Design the skirt round the foot of a clinic cart. It hides the steel base plate, takes knocks from shoes, and closes the gap up to the body. The base plate is 942 x 442 x 6 mm with 121 mm corner radii. Measured from its top face, six spacers with M4 threads end at 90 mm, at 0 and ±320 mm along the cart and ±176 mm across. The body, 880 x 380 mm with 90 mm corners, stands over them at 93 mm. Frame posts reach 155 mm to either side of the middle and must pass through. Castors swivel below, with their highest point 11 mm under the datum. The outside may measure up to 1,000 x 500 mm. Staff wipe it daily; 200 are built a year.

At 200 a year, a piece almost a metre long doesn't pay for an injection mould. I vacuum form it from 4.5 mm flame-retardant ABS, rout out the middle and the bottom, and paint it. Forming stretches 0.43 m² of sheet over 0.62 m², so the sheet is blown up first to thin evenly, and ends at about the 3 mm drawn.

Every wall leans inward toward the top, so the piece leaves its form. The skirt stands 40 mm outside the body at the bottom, slopes in, and meets the body with a 5 mm step. That makes it 960 x 460 mm outside and leaves about 6 mm round the base plate. It ends 9 mm below the datum: this covers the plate's edge and stays 2 mm above the castors.

On top a ledge runs 30 mm inward under the body. It rests on the six spacers, with 4.5 mm holes for their screws, and its inner edge at 160 mm clears the posts by 5 mm.

The part in CadQuery (millimetres):

```python
"""Plinth. z = 0 is the floor; the base plate's top face, the brief's datum, lies at z = 127."""

import math
import cadquery as cq

BODY_L = 880
BODY_W = 380
BODY_R = 90
PLINTH_Z, PLINTH_TOP, PLINTH_T, PLINTH_LEDGE = 118, 220, 3, 30
PLINTH_ROWS = [(40, PLINTH_Z, 0), (39, 137, 10), (10, 172, 55), (5, PLINTH_TOP, 9), (-PLINTH_LEDGE, PLINTH_TOP, 0)]  # stand-out from the body, height, radius
LOW_BOSSES = [(x, y) for x in (-320, 0, 320) for y in (-176, 176)]
CLEAR = {2: 2.4, 2.5: 2.9, 3: 3.4, 4: 4.5, 5: 5.5, 6: 6.6, 8: 9, 12: 13}  # clearance holes


def contour(corners):
    """The points of an outline. A corner's third number is a radius; an arc is (its end, a point half way)."""
    path = []
    for k, (x, y, r) in enumerate(corners):
        if not r:
            path.append(((x, y), None))
            continue
        corner = cq.Vector(x, y)
        back, on = ((cq.Vector(*corners[n % len(corners)][:2]) - corner).normalized() for n in (k - 1, k + 1))
        half = math.acos(back.dot(on)) / 2
        leg = r / math.tan(half)
        start, end = corner + back * leg, corner + on * leg
        middle = corner + (back + on).normalized() * (r * (1 / math.sin(half) - 1))
        path += [((start.x, start.y), None), ((end.x, end.y), (middle.x, middle.y))]
    return path


def outline(corners, plane):
    """A closed wire through the corners, the first of which is sharp."""
    path = contour(corners)
    sketch = cq.Workplane(plane).moveTo(*path[0][0])
    for end, middle in path[1:]:
        sketch = sketch.threePointArc(middle, end) if middle else sketch.lineTo(*end)
    return sketch.close()


def body_plan():
    x, y, r = BODY_L / 2, BODY_W / 2, BODY_R
    return (
        cq.Workplane("XY")
        .moveTo(r - x, y)
        .lineTo(x - r, y)
        .tangentArcPoint((r, -r))
        .lineTo(x, r - y)
        .tangentArcPoint((-r, -r))
        .lineTo(r - x, -y)
        .tangentArcPoint((-r, r))
        .lineTo(-x, y - r)
        .tangentArcPoint((r, r))
        .close()
    )


def plinth_corners(inset=0):
    """The plinth's profile, or its inner face: every run moves in by inset, and the radii follow."""
    spots = [cq.Vector(x, z) for x, z, _ in PLINTH_ROWS]
    runs = [(b - a).normalized() for a, b in zip(spots, spots[1:])]
    corners = []
    for spot, (_, _, r), a, b in zip(spots, PLINTH_ROWS, runs[:1] + runs, runs + runs[-1:]):
        moved = spot + cq.Vector(-a.y - b.y, a.x + b.x) * (inset / (1 + a.dot(b)))
        corners.append((moved.x, moved.y if r else spot.y - inset * (spot.x < 0), r - math.copysign(inset, a.cross(b).z) if r else 0))
    return corners


def round_the_body(corners):
    """Sweeps a profile (stand-out, height) round the body's plan."""
    start = cq.Plane(origin=(BODY_R - BODY_L / 2, BODY_W / 2, 0), xDir=(0, 1, 0), normal=(1, 0, 0))
    return outline(corners, start).sweep(body_plan(), transition="transformed")


holes = (
    cq.Workplane("XY", origin=(0, 0, PLINTH_TOP))
    .pushPoints(LOW_BOSSES)
    .circle(CLEAR[4] / 2)
    .extrude(-PLINTH_T)
)

result = round_the_body(plinth_corners() + plinth_corners(PLINTH_T)[::-1]).cut(holes)
```
